- The handle of a brake release lever on an indoor robot, worked by hand.
- Datum: the lever's pivot, x rearward, y up, in mm.
- Its foot is welded flat on a steel plate, along x = -11 from y = 28 to the plate's edge at y = 64.
- Its top takes a knob with an M8 thread 11 deep. The knob belongs straight above the pivot, at about y = 225.
- A crossbar's rear face stands at x = -25 between y = 47 and 72, and the rod must not touch it.
- A locking pin holds the lever. Somebody who forgets it may pull with 190 N at the knob before the pin's limit is reached, and the rod must not stay bent.
- One a year.

The forgotten lock sets the material. Where the rod leaves the plate, 190 N act at 161 mm, which is 30.6 N m. An 8 mm bar has a section modulus of 50 mm³, so the stress is about 610 MPa. Mild steel would stay bent; 42CrMo4, quenched and tempered, yields near 900 MPa. With 0.4% carbon it also hardens beside a weld and can crack there, so the foot is to be preheated to about 250 °C and cooled slowly. The weld softens it locally, so the foot is to be tested under that pull.

A diameter of 8 mm also lets the knob's M8 thread be cut straight on the bar.

The first leg stands upright along x = -11, which gives the weld 36 mm and leaves 10 mm to the crossbar. The second leans back by 36 degrees and the third forward by 10, and the end comes out 1 mm behind the pivot's vertical. Both bends have a radius of 24 mm, three times the bar, and lie in one plane.

The part in CadQuery (millimetres):

```python
"""Lever rod."""

import math
import cadquery as cq

ROD_D, ROD_BEND_R, ROD_START = 8, 24, (-11, 28)
ROD_LEGS = [(60, 0), (50, 36), (98, -10)]  # length between corners, lean backward


def along(point, length, lean):
    return (point[0] + length * math.sin(math.radians(lean)), point[1] + length * math.cos(math.radians(lean)))


def rod_corners():
    points = [ROD_START]
    for length, lean in ROD_LEGS:
        points.append(along(points[-1], length, lean))
    return points


corners = rod_corners()
path = cq.Workplane("XY").moveTo(*ROD_START)
for corner, (_, lean), (_, next_lean) in zip(corners[1:], ROD_LEGS, ROD_LEGS[1:]):
    setback = ROD_BEND_R * math.tan(math.radians(abs(next_lean - lean) / 2))
    path = path.lineTo(*along(corner, -setback, lean)).tangentArcPoint(
        along(corner, setback, next_lean), relative=False
    )
path = path.lineTo(*corners[-1]).wire()

result = cq.Workplane("ZX", origin=(*ROD_START, 0)).circle(ROD_D / 2).sweep(path)
```
